Two of these tie the left and right side frames of a tracked mower together, one near the nose and one near the tail, so the maker needs 1,200 a year. Each spans between upright 4 mm side plates whose inner faces are 872 mm apart. When the whole 264 kg rests on one track, the track's centre, 92 mm outside the middle of its side plate, puts 240 N m of bending in the vertical plane on the frame, and one member should bear this alone; it works outdoors in rain and is painted with the frame.

A closed section suits a member that is bent and also twisted as the tracks meet uneven ground. Stock square tube in S235 gives that with two saw cuts, and its flat ends weld straight to the plates. It is cut to 872 mm.

The tube is 40 mm square with a 2 mm wall. Its section modulus is about 3.5 cm³, so 240 N m gives 69 MPa. A 5 mm hole passes through the bottom wall at mid-length. It lets gas out while the second end is welded shut. It also cuts the modulus there to about 3.2 cm³, and the nominal stress rises to 76 MPa, a third of yield.

A hole in the top wall as well would let rain into the tube, whose inside the paint doesn't reach. On a slope the water would run to the lower end, away from the bottom hole, and rust the 2 mm wall. The top wall is therefore left whole, and the tube is welded in with its hole down. Spray can still reach the hole from below, so a 5 mm plastic plug closes it once the frame is painted.

CAD program (FreeCAD, mm):

```python
"""Cross member. A vent hole in the bottom wall lets the weld's gas out, and is plugged after painting."""

import FreeCAD as App
import Part
from FreeCAD import Vector

HALF, PLATE = 440, 4
INNER = HALF - PLATE
MEMBER = 40
MEMBER_WALL = 2
VENT_D = 5
size = MEMBER
wall = MEMBER_WALL
length = 2 * INNER
cross_holes = [0]
d = VENT_D


def rounded_bar(width, radius):
    bar = Part.makeBox(length, width, width, Vector(-length / 2, -width / 2, -width / 2))
    long_edges = [e for e in bar.Edges if e.BoundBox.XLength > length / 2]
    return bar.makeFillet(radius, long_edges)


part = rounded_bar(size, 2 * wall).cut(rounded_bar(size - 2 * wall, wall))
for x in cross_holes:
    # ends at the tube's middle: the top wall stays whole, and keeps the rain out
    part = part.cut(Part.makeCylinder(d / 2, size, Vector(x, 0, -size)))

result = part
Part.show(result)
```
